Users unscrew this cap by hand, often with wet gloves, to fill a chiller's tank with water or glycol mix at -20 to 25 °C. It closes a steel neck with M56 × 2 outside thread and a 50 mm bore, sealing on the rim through a flat silicone gasket, 56.2 mm outside and 1.5 mm thick, which is squeezed by 0.25 mm. The tank must stay at room pressure as the liquid expands; a steel collar, 72 mm across, ends 14 mm below the rim and must not be touched, and there are 74 mm of free height above the rim. The yearly need is 1,500.

Polypropylene stands up to glycol, and moulding forms thread and grip in one piece. The grade must be an impact copolymer, because plain homopolymer turns brittle near 0 °C and a cold cap may be dropped.

A solid cap of this diameter would be thick and sink as it cools. So there are two walls, an inner threaded sleeve 2.5 mm thick and an outer skirt of about 2 mm, with an open groove between them. The top is 2.5 mm thick too, in the middle and over the groove.

The gasket seat is 13.5 mm above the lower edge. With the gasket squeezed, that edge stops 12.25 mm below the neck's rim, 1.75 mm above the collar, so the cap always tightens on its gasket. The thread is 10.5 mm long, about five turns.

Thirty-two ribs, 14 mm high, stand out 0.8 mm for wet gloves. Ribs and skirt taper so that they leave the mould. A 1.2 mm hole through the middle vents the tank.

The part in build123d (millimetres):

```python
"""Cap, top up. Its lower edge is z = 0; the neck's rim is at z = 12.25 when the cap is tight."""

from build123d import *

CUT = Mode.SUBTRACT
NECK_D = 56
CAP_D = 70.5
CAP_H = 18
CAP_SEAT = 13.5
CAP_RIBS = 32


def rod(d, start, end, places=(Location(),), mode=Mode.ADD):
    with Locations(*[place * Pos(0, 0, (start + end) / 2) for place in places]):
        Cylinder(d / 2, abs(end - start), mode=mode)


def turned(*profile):
    """A solid of revolution from (diameter, z) corners."""
    with BuildPart() as part:
        with BuildSketch(Plane.XZ):
            Polygon(*[(d / 2, z) for d, z in profile], align=None)
        revolve(axis=Axis.Z)
    return part.part


with BuildPart() as part:
    add(turned((CAP_D - 4, 0), (CAP_D, 0), (CAP_D - 0.7, CAP_H), (55, CAP_H), (51, CAP_H - 2), (0, CAP_H - 2), (0, CAP_SEAT),
               (NECK_D, CAP_SEAT), (NECK_D, 0), (NECK_D + 5, 0), (NECK_D + 5.6, CAP_H - 2.5), (CAP_D - 4.7, CAP_H - 2.5)))
    fillet(part.edges().group_by(Axis.Z)[-1].sort_by(SortBy.RADIUS)[-1], 2.5)
    with BuildPart(mode=Mode.PRIVATE) as rib:
        with BuildSketch():
            with Locations((CAP_D / 2 - 0.5, 0)):
                Rectangle(2.6, 4.4)
        extrude(amount=14, taper=1)
        fillet(rib.edges().group_by(Axis.Z)[-1].filter_by(Axis.X), 1.5)
    with PolarLocations(0, CAP_RIBS):
        add(rib.part)
    rod(1.2, 0, CAP_H, mode=CUT)  # vent, which keeps the tank at room pressure

result = part.part
```
